Emergency stop buttons on a driverless vehicle are struck in a hurry, often with a gloved fist. A backing disc behind each button sets it off from the painted wall and takes the wear.

- Button: standard 22 mm type, needing a 22.5 mm hole, with a mushroom head of 40 mm. Its ring nut clamps the disc against 2.5 mm painted sheet; disc and sheet together may be up to 6 mm thick.
- Other fittings leave a radius of 70 mm round the button.
- The disc should show well beyond the head from all sides.
- Solvent splashes and wiping must not spoil it.
- The vehicle works in explosive atmospheres, so metal parts must be earthed. The button and its ring nut are plastic.
- Four per vehicle, 160 a year.

Paint round a stop button is soon chipped, so the disc is stainless 304, laser-cut, tumbled to take off the sharp edge and passivated. Bare, it would miss a need: the ground behind a red stop button has to be yellow (ISO 13850). So its front is roughened for grip and gets a yellow epoxy powder coat of about 0.1 mm, to be renewed when it chips; the stainless beneath won't rust meanwhile. Two millimetres stay flat under the ring nut, and make 4.6 mm with the wall and the coat, within the 6 mm allowed.

At 115 mm across it shows 37.5 mm beyond the mushroom head all round and keeps inside the 70 mm radius. The middle hole is the button's 22.5 mm. The disc has no others: the wall behind it is closed, so vent holes outside the head would vent nothing and only hold solvent and dirt that a cloth can't reach.

Between a plastic button and paint the disc wouldn't be earthed. Over 0.1 mm of paint it would hold about 2.65 nF; charged to 1 kV by wiping, it could give a spark of 1.3 mJ, and many solvent vapours light at some 0.2 mJ. So the wall's designer is asked to have it masked from paint in a circle 110 mm across round each button's hole, and the back and edge of the disc are left bare, for the nut to press metal on metal and for a meter's probe to reach the disc. The masked wall is mild steel, so it gets a film of grease against rust before the disc goes on. Each fitted disc must then measure less than 1 megohm from its edge to the chassis.

The model, in OpenSCAD, is the disc without its coat:

```openscad
// Stop plate.

$fn = 180;

STOP_PLATE_D = 115;
STOP_PLATE_T = 2;
STOP_HOLE = 22.5; // IEC 60947-5-1 mounting hole
eps = 0.01;

// The top is the front, coated yellow; the back and edge stay bare, to earth the disc
module plate() {
    difference() {
        cylinder(d = STOP_PLATE_D, h = STOP_PLATE_T);
        translate([0, 0, -eps])
            cylinder(d = STOP_HOLE, h = STOP_PLATE_T + 2 * eps);
    }
}

plate();
```
